Design the sliding piece that sets the blade angle in a drone's pusher propeller.

- Datum: the shaft's axis. The piece turns with the hub at up to 4,500 rpm and slides 4 mm each way along the shaft.
- Hub: two legs of bare 7075 aluminium, each 20 mm wide and 3.5 thick, run along the shaft with their inner faces 15 mm apart. The end stops are two faces 16 mm apart.
- Control rod: it doesn't turn. It ends in a ball bearing, 10 mm outside and 4 wide, with a nut 5.5 mm across flats behind.
- Two links, one per blade, lie flat against planes 15 mm to each side of the axis. Their pivots are M2.5 shoulder screws, 18 mm off the axis, on diagonally opposite corners.
- Peak force: 250 N from the rod, shared by the links.
- Play here becomes play in blade angle.
- Outdoors; 40 a year.

The stops settle the thickness: 16 mm less twice 4 mm of travel leaves 8 mm.

Seen along the shaft it is an H. The waist is 14.8 mm wide and runs between the legs with 0.1 mm on each side. Notches 20.2 mm long embrace the legs' edges, so the same legs guide it both ways and turn it. Small round reliefs in the notch corners keep the cutter's radius off the legs.

The four arms reach out to 15 mm, where the links lie. Two opposite corners are tapped M2.5, 18 mm off the axis.

In the middle a 10 mm seat, 5 mm deep, sinks the bearing below the front face, so that it doesn't touch the stop. An 8 mm hole behind clears the nut. When the rod pushes aft, the bearing rests on the seat's floor. When it pulls forward, only retaining compound round the outer ring holds the bearing, so it is bonded in: 250 N over 126 mm² is 2 MPa, a small part of what such a compound bears.

Each link pulls 125 N at 18 mm: 2.25 N m over about 51 mm³ beside the bearing is 44 MPa. Milled 7075 bears that easily, and can be held to the 0.1 mm fit that nylon wouldn't keep. Left bare, though, it would gall on the legs, which are bare 7075 too, and wear the fit loose. So it is hard-anodised, 0.025 mm thick, with the seat and the threads masked, and greased once the bearing is bonded in. The film grows about 0.013 mm on each face, which leaves 0.087 mm on each side.

The model, in FreeCAD:

```python
"""Pitch yoke. It slides between the hub's legs, from one end stop to the other. z is the shaft's axis, and the front face is toward +z.

7075, hard-anodised 0.025 mm thick with the bearing's seat and the threads masked, and greased once the bearing is bonded in. Sizes are before anodising.
"""

import math

import FreeCAD as App
import Part
from FreeCAD import Vector

SIDES = (1, -1)
HUB_W = 22
HUB_T = 20
HUB_LEG = 3.5
YOKE_T = 8
PITCH_ARM = 18
PITCH_ARM_T = 3
GRIP_X = (12, 70)


def rod(start, end, d):
    way = Vector(*end) - Vector(*start)
    return Part.makeCylinder(d / 2, way.Length, Vector(*start), way)


def yoke_outline():
    waist, ear = HUB_W / 2 - HUB_LEG - 0.1, GRIP_X[0] + PITCH_ARM_T
    shoulder, end = HUB_T / 2 + 0.1, PITCH_ARM + 3.5
    mid = 2 - 2 * math.sqrt(0.5)
    edges = []
    for way in SIDES:
        def line(a, b):
            edges.append(Part.LineSegment(*(Vector(way * x, way * y, 0) for x, y in (a, b))).toShape())

        def arc(a, b, c):
            edges.append(Part.Arc(*(Vector(way * x, way * y, 0) for x, y in (a, b, c))).toShape())

        line((waist, -shoulder), (waist, shoulder))
        arc((waist, shoulder), (waist + 2.2, shoulder + 2.2), (waist + 4.4, shoulder))
        line((waist + 4.4, shoulder), (ear, shoulder))
        line((ear, shoulder), (ear, end - 2))
        arc((ear, end - 2), (ear - mid, end - mid), (ear - 2, end))
        line((ear - 2, end), (2 - ear, end))
        arc((2 - ear, end), (mid - ear, end - mid), (-ear, end - 2))
        line((-ear, end - 2), (-ear, shoulder))
        line((-ear, shoulder), (-waist - 4.4, shoulder))
        arc((-waist - 4.4, shoulder), (-waist - 2.2, shoulder + 2.2), (-waist, shoulder))
    return Part.Face(Part.Wire(edges))


ear = GRIP_X[0] + PITCH_ARM_T
yoke = yoke_outline().translated(Vector(0, 0, -YOKE_T / 2)).extrude(Vector(0, 0, YOKE_T))
yoke = yoke.cut(Part.makeCylinder(4, YOKE_T + 2, Vector(0, 0, -YOKE_T / 2 - 1)))
yoke = yoke.cut(Part.makeCylinder(5, 5 + 1, Vector(0, 0, YOKE_T / 2 - 5)))  # seat of a 623 bearing, bonded in with retaining compound
for way in SIDES:
    yoke = yoke.cut(rod((way * ear, way * PITCH_ARM, 0), (way * (ear - 6), way * PITCH_ARM, 0), 2.5))
    yoke = yoke.cut(rod((way * ear, way * PITCH_ARM, 0), (way * (ear - 8), way * PITCH_ARM, 0), 2.05))

result = yoke
Part.show(result)
```
